- Joins a robot's turning turret to the output of its base gear.
- Datum: the gear's output face, z up.
- Gear output: Ø58, standing 3 mm above a fixed housing of Ø85. Eight M8 threads on Ø42, for class 12.9 screws at about 27 kN each. Two M6 grease ports, 5 mm each side of the axis, must stay reachable.
- Turret: floor underside at z = 6, in a recess of Ø109, with a Ø66 bore through its 9 mm floor. Eight M5 threads on Ø96, and a Ø4 dowel 48 mm from the axis, midway between two of them.
- The gear is joined first; the turret is then fastened from below.
- Peak loads: 110 N m about the axis, 120 N m of tilt.
- 300 a year.

The two screw circles decide the layout. M8 screws go down into the gear on the bench; M5 screws then come up into the turret from outside the gear. On Ø96 their heads pass the Ø85 housing with 1.2 mm to spare. The disc is therefore Ø106.

An M8 head presses with 27 kN on about 69 mm², some 390 MPa. Aluminium would yield under that, so the hub is C45, turned and blackened.

A recess of Ø58, 2 mm deep, centres it on the output and leaves 1 mm over the fixed housing. On top a rim of Ø66, 3 mm high, centres the turret, and the M8 heads stand inside it. The web between is 6 mm thick. Eight M5 screws at 6 kN and a friction of 0.15 hold 8 × 6,000 × 0.15 × 0.048 = 346 N m. The dowel hole keeps the turret's zero, and a 20 mm bore leaves the grease ports open.

CAD program (CadQuery, mm):

```python
"""Turret hub."""

import cadquery as cq

LEAD_IN = 0.5
PILOT_PLAY = 0.04
CLEARANCE = {5: 5.5, 8: 9}
GEAR_25_OUTPUT, GEAR_25_OUT_CIRCLE, GEAR_25_OUT_SCREW, GEAR_25_OUT_SCREWS = 58, 42, 8, 8  # J1, flat type
OUTPUT_SEAT = 2
TURRET_HUB_D, TURRET_HUB_THICK, TURRET_HUB_CIRCLE, TURRET_HUB_PILOT = 106, 6, 96, 66

TURRET_DOWEL = [(0, TURRET_HUB_CIRCLE / 2)]

HUB_BORE, _rim = 20, (TURRET_HUB_PILOT - PILOT_PLAY) / 2  # leaves the grease ports free
TURRET_HUB = [
    (HUB_BORE / 2, 0), (GEAR_25_OUTPUT / 2, 0), (GEAR_25_OUTPUT / 2, -OUTPUT_SEAT), (TURRET_HUB_D / 2, -OUTPUT_SEAT), (TURRET_HUB_D / 2, TURRET_HUB_THICK),
    (_rim, TURRET_HUB_THICK), (_rim, TURRET_HUB_THICK + 3), (GEAR_25_OUTPUT / 2, TURRET_HUB_THICK + 3), (GEAR_25_OUTPUT / 2, TURRET_HUB_THICK), (HUB_BORE / 2, TURRET_HUB_THICK),
]


def on_top_corner(edge):
    """The bore and the outer edge of the hub's top face, without the pilot's foot."""
    return abs(edge.Center().z - TURRET_HUB_THICK) < 0.01 and (
        abs(edge.radius() - HUB_BORE / 2) < 0.01 or abs(edge.radius() - TURRET_HUB_D / 2) < 0.01
    )


piece = (
    cq.Workplane("XZ")
    .polyline(TURRET_HUB)
    .close()
    .revolve(360, (0, 0, 0), (0, 1, 0))
    .faces("<Z or >Z")
    .edges()
    .chamfer(LEAD_IN)
    .edges("%CIRCLE")
    .filter(on_top_corner)
    .chamfer(LEAD_IN)
)

# The holes of both bolt circles straddle the x axis
top = cq.Workplane("XY", origin=(0, 0, TURRET_HUB_THICK))
result = (
    piece.copyWorkplane(top)
    .polarArray(GEAR_25_OUT_CIRCLE / 2, 180 / GEAR_25_OUT_SCREWS, 360, GEAR_25_OUT_SCREWS)
    .hole(CLEARANCE[GEAR_25_OUT_SCREW])
    .copyWorkplane(top)
    .polarArray(TURRET_HUB_CIRCLE / 2, 180 / 8, 360, 8)
    .hole(CLEARANCE[5])
    .copyWorkplane(top)
    .pushPoints(TURRET_DOWEL)
    .hole(4)  # an H7 dowel hole
)
```
